- Closes the paint cup of a spray gun, lets air in as paint leaves, and keeps paint in when the gun tilts.
- Datum: top of the cup's rolled rim; distances run down from it.
- Cup: rim 88 mm across outside, 81.2 mm clear inside; below 4.6 mm the wall is 82 mm inside.
- Soft seal ring carried by the lid: 75 mm bore, 5 mm high, from 4.5 to 9.5 mm below the rim. It must not slide off in a pull of about 50 N.
- In use the cup leans 32 degrees, filled to about 13 mm below the rim. Paint leaves at up to 250 ml/min.
- Pushed on by hand, prised off with a thumb.
- Paint, thinner, wiping; 50,000 a year.

Thinner and daily wiping call for stainless steel. I draw the lid from 0.5 mm sheet, and roll the groove and edge last, so that the draw itself has no undercut.

A plug 77 mm across reaches 13 mm into the cup, about 2 mm clear of the rim all round. A rolled groove 75 mm across holds the seal, with 1 mm of wall above and below it to take the pull.

The vent is the delicate point. At 32 degrees paint climbs one side of the lid, so I raise the middle 15.5 mm above the plug's floor and put the hole there, clear of a full cup held level. A 1 mm hole passes 250 ml/min of air at about 5 m/s, with next to no suction in the cup. It has no drip check, so a full cup aimed steeply up will dribble.

The edge is rolled to 92.5 mm across and rests on the rim. It overhangs by 2.25 mm, enough for a thumb.

CAD program (CadQuery, mm):

```python
"""Lid."""

import math

import cadquery as cq

CUP_T = 0.5
CUP_D = 83
LID_D, LID_CURL = 92.5, 4
LID_PLUG, LID_SINK, LID_GROOVE = 77, 13, (75, -9.5, -4.5)  # groove for the seal: diameter, from, to
LID_DOME, VENT_D = (54, 2.5), 1  # the raised middle keeps the vent above the paint: diameter, height


def left(direction):
    """Unit normal on the left of a direction."""
    return cq.Vector(-direction.y, direction.x).normalized()


def shell(corners):
    """Sheet round z, left of a line through corners (diameter, z, radius)."""
    points = [cq.Vector(d / 2, z) for d, z, _ in corners]
    runs = [(b - a).normalized() for a, b in zip(points, points[1:])]

    # start, middle and end of the arc at each corner, on the line and on its left
    inner, outer = [], []
    for p, u, v, (_, _, r) in zip(points[1:-1], runs, runs[1:], corners[1:-1]):
        turn = math.atan2(u.cross(v).z, u.dot(v))
        reach = r * math.tan(abs(turn) / 2)
        rise = math.copysign(r * (1 / math.cos(turn / 2) - 1), turn)
        normals = [left(u), left(u + v), left(v)]
        arc = [p - u * reach, p + normals[1] * rise, p + v * reach]
        inner.append(arc)
        outer.append([q + n * CUP_T for q, n in zip(arc, normals)])

    start = points[0] + left(runs[0]) * CUP_T
    end = points[-1] + left(runs[-1]) * CUP_T

    sheet = cq.Workplane("XZ").moveTo(points[0].x, points[0].y)
    for a, m, b in inner:
        sheet = sheet.lineTo(a.x, a.y).threePointArc((m.x, m.y), (b.x, b.y))
    sheet = sheet.lineTo(points[-1].x, points[-1].y).lineTo(end.x, end.y)
    for a, m, b in reversed(outer):
        sheet = sheet.lineTo(b.x, b.y).threePointArc((m.x, m.y), (a.x, a.y))
    return sheet.lineTo(start.x, start.y).close().revolve(360, (0, 0, 0), (0, 1, 0))


LID_FLOOR = [(0, LID_DOME[1], 0), (*LID_DOME, 6), (LID_PLUG - 9, -LID_SINK, 2.5), (LID_PLUG, -LID_SINK, 1.5)]
LID_NECK = [(LID_PLUG, LID_GROOVE[1] - 1.2, 1), (LID_GROOVE[0], LID_GROOVE[1] - 0.3, 0.5), (LID_GROOVE[0], LID_GROOVE[2] + 0.3, 0.5), (LID_PLUG, LID_GROOVE[2] + 1.2, 1)]
LID_CROWN = [(LID_PLUG, LID_CURL - CUP_T, 1.5)]
LID_EDGE = [(LID_D - 2 * CUP_T, LID_CURL - CUP_T, 1.45), (LID_D - 2 * CUP_T, CUP_T, 1.45), (CUP_D - 1, CUP_T, 0)]

vent = cq.Workplane("XY").circle(VENT_D / 2).extrude(LID_CURL)
lid = shell(LID_FLOOR + LID_NECK + LID_CROWN + LID_EDGE).cut(vent)

result = lid
```
